Design one gear that can serve as both the first and the second reduction in a toy's wheel drive. Each must slow its shaft by 3.3.

It turns freely on a fixed or slower steel shaft of 2 mm. Along that shaft, measured from the stop below it, there is 5.35 mm of room. A 10-tooth pinion drives it between 0.25 and 2.6 mm. It drives a 33-tooth wheel that lies between 2.75 and 4.75 mm. Both neighbours' shafts are 10.7 mm away. All teeth are module 0.5 at 20 degrees, with a profile shift of +0.4 on pinions and -0.4 on wheels.

In the first place it turns at up to 2900 rpm. In the second, a stalled motor puts 4.2 N on the teeth of its output side. The case is closed and greased. Four go into each toy, 400,000 a year.

The two sets of teeth have to turn together, so they are one moulding: a 33-tooth wheel 2 mm wide, and a 10-tooth pinion that runs on for another 3.05 mm. The total of 5.05 mm leaves 0.3 mm of float in the 5.35 mm room.

Acetal suits it because it slides well on steel and, when greased, on itself. It is also strong enough: 4.2 N on a 2 mm face at module 0.5, with a form factor of about 0.3, gives 14 MPa at the tooth root.

A 10-tooth pinion would normally be undercut. Avoiding that takes a shift of 7/17 = 0.41, and the given 0.4 practically does it. The pinion's root is then 4.15 mm across, which leaves about 1 mm of plastic round the bore. The bore is 2.1 mm, for 0.1 mm of running play, and has a chamfer at both ends for easy threading.

CAD program (FreeCAD, mm):

```python
"""Double gear."""

import math

import FreeCAD as App
import Part
from FreeCAD import Vector

LEAD_IN = 0.3
MODULE, PINION_TEETH, GEAR_TEETH, SHIFT, BACKLASH = 0.5, 10, 33, 0.4, 0.1
GEAR_W = 2
GEAR_STEP = 2.6
GEAR_FLOAT = 0.15
GEAR_BORE = 2.1


def turned(corners):
    """A round shape about Z, from its (radius, height) corners."""
    points = [Vector(r, 0, z) for r, z in corners]
    profile = Part.Face(Part.makePolygon([*points, points[0]]))
    return profile.revolve(Vector(0, 0, 0), Vector(0, 0, 1), 360)


def chamfered_bore(d, start, end):
    """A hole along z with a lead-in at both ends."""
    r = d / 2
    return turned([(0, start), (r + LEAD_IN, start), (r, start + LEAD_IN), (r, end - LEAD_IN), (r + LEAD_IN, end), (0, end)])


def teeth(count, shift, addendum, first):
    """The outline of an involute gear of 20 degrees, with its first tooth at that angle."""
    pressure, pitch = math.radians(20), MODULE * count / 2
    base, tip, root = pitch * math.cos(pressure), pitch + MODULE * (addendum + shift), pitch - MODULE * (1.25 - shift)
    thickness = MODULE * (math.pi / 2 + 2 * shift * math.tan(pressure)) - BACKLASH / 2

    def flank(r, middle, way):
        roll = math.acos(min(base / r, 1))
        angle = middle + way * (thickness / (2 * pitch) + math.tan(pressure) - pressure - math.tan(roll) + roll)
        return Vector(r * math.cos(angle), r * math.sin(angle), 0)

    edges, step = [], 2 * math.pi / count
    between = (2 * base + tip) / 3
    for k in range(count):
        middle = math.radians(first) + k * step
        edges += [
            Part.LineSegment(flank(root, middle, -1), flank(base, middle, -1)).toShape(),
            Part.Arc(*(flank(r, middle, -1) for r in (base, between, tip))).toShape(),
            Part.LineSegment(flank(tip, middle, -1), flank(tip, middle, 1)).toShape(),
            Part.Arc(*(flank(r, middle, 1) for r in (tip, between, base))).toShape(),
            Part.LineSegment(flank(base, middle, 1), flank(root, middle, 1)).toShape(),
            Part.LineSegment(flank(root, middle, 1), flank(root, middle + step, -1)).toShape(),
        ]
    return Part.Face(Part.Wire(edges))


def pinion_teeth():
    return teeth(PINION_TEETH, SHIFT, 0.9, 0)


def gear_teeth():
    return teeth(GEAR_TEETH, -SHIFT, 1, 180)


def double_gear(length):
    gear = gear_teeth().extrude(Vector(0, 0, GEAR_W))
    pinion = pinion_teeth().extrude(Vector(0, 0, length))
    gear = gear.fuse(pinion).removeSplitter()
    return gear.cut(chamfered_bore(GEAR_BORE, 0, length))


result = double_gear(2 * GEAR_STEP - GEAR_FLOAT)
Part.show(result)
```
